A belt drives the hollow input shaft of a robot's elbow reducer, and this is the wheel on that shaft.

Datum is the shaft's end face, with z pointing away from the reducer. The shaft is 38 mm outside and 29 mm inside, stands 12.5 mm clear of the reducer's cover, and has six M3 threads, 7 mm deep, on a 33.5 mm circle. A fixed cable sleeve, 26.9 mm across, passes right through and must never be touched.

The belt is 5 mm pitch (5GT), 12 mm wide and 300 mm long, with its middle at z 6. The motor axis is 70 mm away and the ratio is 1:1. The motor's wheel guides the belt on the side away from the reducer; guide it here on the other.

Peak torque is 3.3 N m, top speed 5,700 rpm, in both directions. Output: 400 a year.

Belt length and distance fix the teeth: (300 − 2 x 70)/5 = 32. That gives a tip diameter of 49.8 mm, enough to surround a 38 mm shaft.

The wheel is turned from 6061-T6, which keeps inertia low at 5,700 rpm. The teeth are milled and the whole is anodised against wear. Seat and tip diameter are turned in one clamping, and the teeth are milled with the wheel centred by its seat, so it runs true.

A 38 mm recess, 5.5 mm deep, centres it on the outside of the shaft, and its floor bears on the end face. Six M3 screws pass through 13 mm of metal into the shaft. At 3.3 N m each carries only 3.3/(6 x 0.01675) = 33 N, so no key is needed.

The through bore is 28 mm and clears the cable sleeve by 0.55 mm all round. The toothed face is 14 mm wide for the 12 mm belt. One 55 mm flange stands on the reducer's side, followed by a 46 mm hub that leaves 4 mm of wall round the shaft.

The model, in FreeCAD:

```python
"""Elbow pulley. Here z = 0 is the wheel's outer face, 13 mm beyond the shaft's end, and z points towards the reducer."""

import math
import FreeCAD as App
import Part
from FreeCAD import Vector

UP = Vector(0, 0, 1)


def ring(r, count, first=0):
    return [Vector(r * math.cos(a), r * math.sin(a), 0) for a in (math.radians(first + k * 360 / count) for k in range(count))]


def spin(points):
    """Revolves corners (r, z) about the upright axis."""
    corners = [Vector(r, 0, z) for r, z in points]
    return Part.Face(Part.makePolygon(corners + corners[:1])).revolve(Vector(0, 0, 0), UP, 360)


def stepped(*steps, edge, inside=False):
    """The profile of steps (d, from z, to z), rising in z, with its outer corners chamfered."""
    points = []
    for k, (d, z0, z1) in enumerate(steps):
        r, sign = d / 2, 1 if inside else -1
        for z, way, other in ((z0, 1, steps[k - 1] if k else None), (z1, -1, steps[k + 1] if k + 1 < len(steps) else None)):
            rise = edge * 2 if other is None else sign * (other[0] / 2 - r)
            c = min(edge, rise / 2)
            points += [(r + sign * c, z), (r, z + way * c)][::way] if c > 0.1 else [(r, z)]
    return points


# size 25, hollow shaft
shaft_d, shaft_bore = 38, 29
sleeve_d = 27

teeth, pitch, bore, hub_d, hub_h = 32, 5, sleeve_d + 1, 46, 3
groove, depth, under_pitch, face_w = 3, 2, 1.14, 14  # 5GT: groove, depth, under the pitch line, face; round-ended grooves
TIP_R = 0.5  # the teeth's rounded corners, over which the belt runs in
RIM_T, RIM_OVER, INPUT_PILOT = 1.5, 2.5, 5.5

tip_d = round(teeth * pitch / math.pi - under_pitch, 2)

# Teeth from z = 0, then the flange that guides the belt on one side, then the hub.
pulley_steps = [
    (tip_d, 0, face_w),
    (round(tip_d + 2 * RIM_OVER), face_w, face_w + RIM_T),
    (hub_d, face_w + RIM_T, face_w + RIM_T + hub_h),
]
pulley_length = pulley_steps[-1][2]


def tooth_gap():
    """The radius at which a groove has its centre, and the angle from there at which the rounded corner meets the tip."""
    root, under_tip = tip_d / 2 - depth + groove / 2, tip_d / 2 - TIP_R
    return root, math.degrees(math.acos((root**2 + under_tip**2 - (groove / 2 + TIP_R) ** 2) / (2 * root * under_tip)))


def flipped(p):
    return Vector(p.x, -p.y, p.z)


def cut_teeth(body):
    (root, angle), r, half = tooth_gap(), tip_d / 2, groove / 2
    way, centre = ring(1, 1, angle)[0], Vector(root, 0, 0)
    corner = way * (r - TIP_R)
    towards = (corner - centre).normalize()
    flank = centre + towards * half
    bend = corner + (way - towards).normalize() * TIP_R
    tip, outer = way * r, way * (r + 1)
    edges = [
        Part.Arc(flipped(flank), Vector(root - half, 0, 0), flank).toShape(),
        Part.Arc(flank, bend, tip).toShape(),
        Part.LineSegment(tip, outer).toShape(),
        Part.LineSegment(outer, flipped(outer)).toShape(),
        Part.LineSegment(flipped(outer), flipped(tip)).toShape(),
        Part.Arc(flipped(tip), flipped(bend), flipped(flank)).toShape(),
    ]
    gap = Part.Face(Part.Wire(edges)).extrude(UP * face_w)
    return body.cut([gap.rotated(Vector(0, 0, 0), UP, k * 360 / teeth) for k in range(teeth)])


# It centres on the reducer's hollow input shaft.
outside = stepped(*pulley_steps, edge=0.3)
inside = stepped((bore, 0, pulley_length - INPUT_PILOT), (shaft_d, pulley_length - INPUT_PILOT, pulley_length), edge=0.3, inside=True)

# screws to the input shaft
input_screws = ring((shaft_d + shaft_bore) / 4, 6)
holes = [Part.makeCylinder(3.2 / 2, pulley_length - INPUT_PILOT, place, UP) for place in input_screws]

part = spin(outside + inside[::-1])
part = cut_teeth(part)
part = part.cut(holes)

result = part
Part.show(result)
```
